The lid closes a canner at 107 kPa, which lifts it with 8.8 kN, and it must take 207 kPa, the most at which its relief plug opens; it goes on by hand with a short turn and must not turn back under pressure. From the pot's axis and the top of its flange, the pot has eight lugs 4 mm thick and 16° long, from 161 to 166 mm radius, and a rubber ring of 169 mm outer radius and 12.5 mm free height lies on the flange and wants 10.5 mm when locked. Jars reach 3 mm above the flange out to 150 mm radius; the lid also takes an M8 steam pipe at its centre, a relief plug needing a 12 mm hole 68 mm from it, and two opposite handle screws, M4 countersunk with 9 mm heads, 3.5 mm above the flange. Its top may be 80 mm above the flange, and 100,000 are needed a year.

Cast lids need machining, so this one is drawn from 3 mm aluminium 5052, with the lock formed from its own edge.

- **Crown:** domed at 1500 mm radius, where the steam's pull is 0.107 × 1500 / (2 × 3) = 27 MPa. So flat a dome also bends at its rim: the factor for dished ends, (3 + √(1497 / 11)) / 4 = 3.7, makes that about 100 MPa, and 190 MPa at 207 kPa. This leaves no margin to the usual yield of 5052-H32, 193 MPa, and is over the 160 MPa at which sheet sold as such may yield, so the crown as drawn misses 207 kPa; the factor is also rough for a dome this flat. The crown must be domed at 300 mm instead, with a flat coined at its centre for the steam pipe's seal. At 207 kPa the pull is then 0.207 × 300 / (2 × 3) = 10.4 MPa and the factor (3 + √(297 / 11)) / 4 = 2.05, which makes about 21 MPa, and the top stands about 67 mm above the flange, where 80 mm is allowed. The first lids must still hold water at 207 kPa, locked on a pot, before any are sold.
- **Lugs:** eight tabs folded inward, 21.5° long: 16° to bear, 0.7° of play and 4.8° for a tooth. They overlap the pot's lugs by 4.2 mm.
- **Ramp:** it starts 2.2 mm below the bearing face, enough to catch a lid standing 2 mm high on the relaxed ring.
- **Tooth:** 1 mm high. Past the pot's lug the ring lifts the lid, and the tooth stands behind the lug. Steam then resists the pressing down that opening needs.
- **Stop:** one folded tab limits the turn to 22.5°.

Cam dies fold the edge, then coin the ramps, teeth and countersinks from inside, where the opposite skirt would block a drill.

The part in CadQuery (millimetres):

```python
"""Lid; heights count from the foot of its skirt, 7 mm below the top of the pot's flange when locked."""

import math

import cadquery as cq

BORE = 305
SHEET = 4
POT_R = BORE / 2 + SHEET
LID_R, LID_H, LEDGE_R, LEDGE_H = 172, 46.5, 155.5, 20.5
CROWN_R, CROWN_ARC, CROWN_RUN = 1500, 4.8, 14
KNUCKLE_R, COVE_R, EDGE_R = 14, 3, 6
LID_T = 3  # every bend has an inner radius of one thickness or more
SKIRT_R = LID_R - LID_T
LUGS, POT_LUG_ARC, LID_LUG_ARC, PLAY = 8, 16, 21.5, 0.8
FLANGE_R = 161
ROOT_R = 2
RAMP_L, RAMP_H = 6, 2.2
TOOTH_H, TOOTH_PLAY_ARC = 1, 0.7
STOP_AT, STOP_PLAY_ARC = 90, 0.05
LUG_R, LUG_PITCH = LID_R - EDGE_R, 360 / LUGS
LUG_END = LID_LUG_ARC / 2  # when locked, the lugs of pot and lid end together
TURN = LUG_PITCH / 2
LID_SCREW_Z = 10.5
SINK_D = 9.2
SINK_HOLE = 5.6
VENT_HOLE = 8.4
PLUG_TILT = 2.6
PLUG_HOLE = 12
PLUG_PLACE = (cq.Location((0, 0, LID_H - CROWN_R)) * cq.Location((0, 0, 0), (1, 0, 0), -PLUG_TILT)
              * cq.Location((0, 0, CROWN_R)))


def sector(r0, r1, z0, z1, start, arc):
    """Part of a ring about z."""
    return (
        cq.Workplane("XZ")
        .polyline([(r0, z0), (r1, z0), (r1, z1), (r0, z1)])
        .close()
        .revolve(arc, (0, 0, 0), (0, 1, 0))
        .rotate((0, 0, 0), (0, 0, 1), start)
    )


def crown_point(r, angle):
    """Point of the crown's section at radius r, at an angle in degrees from its top."""
    a = math.radians(angle)
    return cq.Vector(r * math.sin(a), LID_H - CROWN_R + r * math.cos(a))


def drawn_lid(foot_z, lug_r=None):
    """The lid's shell, with the skirt down to foot_z and, if lug_r is given, folded in that far."""
    fold = [cq.Vector(lug_r, foot_z)] if lug_r else []
    normal = cq.Vector(0, 0, 1)
    slope = math.radians(CROWN_ARC)
    rim = crown_point(CROWN_R, CROWN_ARC)
    points = [rim, rim + cq.Vector(math.cos(slope), -math.sin(slope)) * CROWN_RUN, cq.Vector(LEDGE_R, LEDGE_H),
              cq.Vector(LID_R, LEDGE_H), cq.Vector(LID_R, foot_z)] + fold
    radii = [KNUCKLE_R, COVE_R, EDGE_R] + [EDGE_R] * len(fold)

    # Start and end of each bend, on the outer and the inner face of the sheet
    outer, inner = [], []
    for a, b, c, r in zip(points, points[1:], points[2:], radii):
        u, v = (b - a).normalized(), (c - b).normalized()
        run = r * math.tan(u.getAngle(v) / 2)
        for bends, t in ((outer, 0), (inner, LID_T)):
            bends.append((b - u * run + u.cross(normal) * t, b + v * run + v.cross(normal) * t))
    end = points[-1]
    end_in = end + (end - points[-2]).normalized().cross(normal) * LID_T

    profile = cq.Workplane("XZ").moveTo(0, LID_H).threePointArc(crown_point(CROWN_R, CROWN_ARC / 2), rim)
    for a, b in outer:
        profile = profile.lineTo(a.x, a.y).tangentArcPoint(b, relative=False)
    profile = profile.lineTo(end.x, end.y).lineTo(end_in.x, end_in.y)
    for a, b in reversed(inner):
        profile = profile.lineTo(b.x, b.y).tangentArcPoint(a, relative=False)
    rim_in = crown_point(CROWN_R - LID_T, CROWN_ARC)
    return (
        profile.lineTo(rim_in.x, rim_in.y)
        .threePointArc(crown_point(CROWN_R - LID_T, CROWN_ARC / 2), cq.Vector(0, LID_H - LID_T))
        .close()
        .revolve(360, (0, 0, 0), (0, 1, 0))
    )


def pierced_lid(shell):
    """The shell with its holes for the vent pipe and the plug."""
    vent = cq.Workplane("XY", origin=(0, 0, LID_H)).circle(VENT_HOLE / 2).extrude(2 * LID_T, both=True)
    plug = cq.Workplane(cq.Plane(PLUG_PLACE)).circle(PLUG_HOLE / 2).extrude(2 * LID_T, both=True)
    return shell.cut(vent).cut(plug)


# between two lugs, with the coined lead-in ramp of the next
gap = (
    cq.Workplane("YZ", origin=(POT_R, 0, 0))
    .polyline([(-RAMP_L, LID_T - 2 * RAMP_H), (2 * RAMP_L, LID_T + RAMP_H), (-RAMP_L, LID_T + RAMP_H)])
    .close()
    .extrude(LID_R - POT_R)
    .rotate((0, 0, 0), (0, 0, 1), LUG_END - LID_LUG_ARC)
    .union(sector(POT_R, LID_R, -LID_T, 2 * LID_T, LUG_END - LUG_PITCH, LUG_PITCH - LID_LUG_ARC))
    .intersect(cq.Workplane("XY").cylinder(LEDGE_H, LUG_R + PLAY))
)
# A stop at the back, lanced and folded in level with the pot's lugs, meets one at each end of the turn
stop = sector(POT_R, LID_R + LID_T, -LID_T, SHEET + EDGE_R,
              STOP_AT + LUG_END + STOP_PLAY_ARC, LUG_PITCH - POT_LUG_ARC - TURN - 2 * STOP_PLAY_ARC)
# A tooth runs up into the fold's corner, which keeps the lid centred while it turns
tooth = drawn_lid(TOOTH_H, FLANGE_R + ROOT_R).intersect(
    sector(POT_R, LID_R - LID_T / 2, 0, TOOTH_H + EDGE_R, LUG_END - LID_LUG_ARC,
           LID_LUG_ARC - POT_LUG_ARC - TOOTH_PLAY_ARC))

# Countersunk from inside the skirt
screw = (
    cq.Workplane("XZ", origin=(SKIRT_R, 0, LID_SCREW_Z))
    .polyline([(-LID_T, 0), (-LID_T, SINK_D / 2), (0, SINK_D / 2), ((SINK_D - SINK_HOLE) / 2, SINK_HOLE / 2),
               (2 * LID_T, SINK_HOLE / 2), (2 * LID_T, 0)])
    .close()
    .revolve(360, (0, 0, 0), (1, 0, 0))
)

lug_places = cq.Workplane("XY").polarArray(0, 0, 360, LUGS)
lid = (
    drawn_lid(0, FLANGE_R + PLAY)
    .union(lug_places.eachpoint(tooth.val()))
    .cut(lug_places.eachpoint(gap.val()))
    .cut(stop)
    .union(drawn_lid(SHEET, FLANGE_R + ROOT_R).intersect(stop))
    .cut(screw)
    .cut(screw.rotate((0, 0, 0), (0, 0, 1), 180))
)

result = pierced_lid(lid)
```
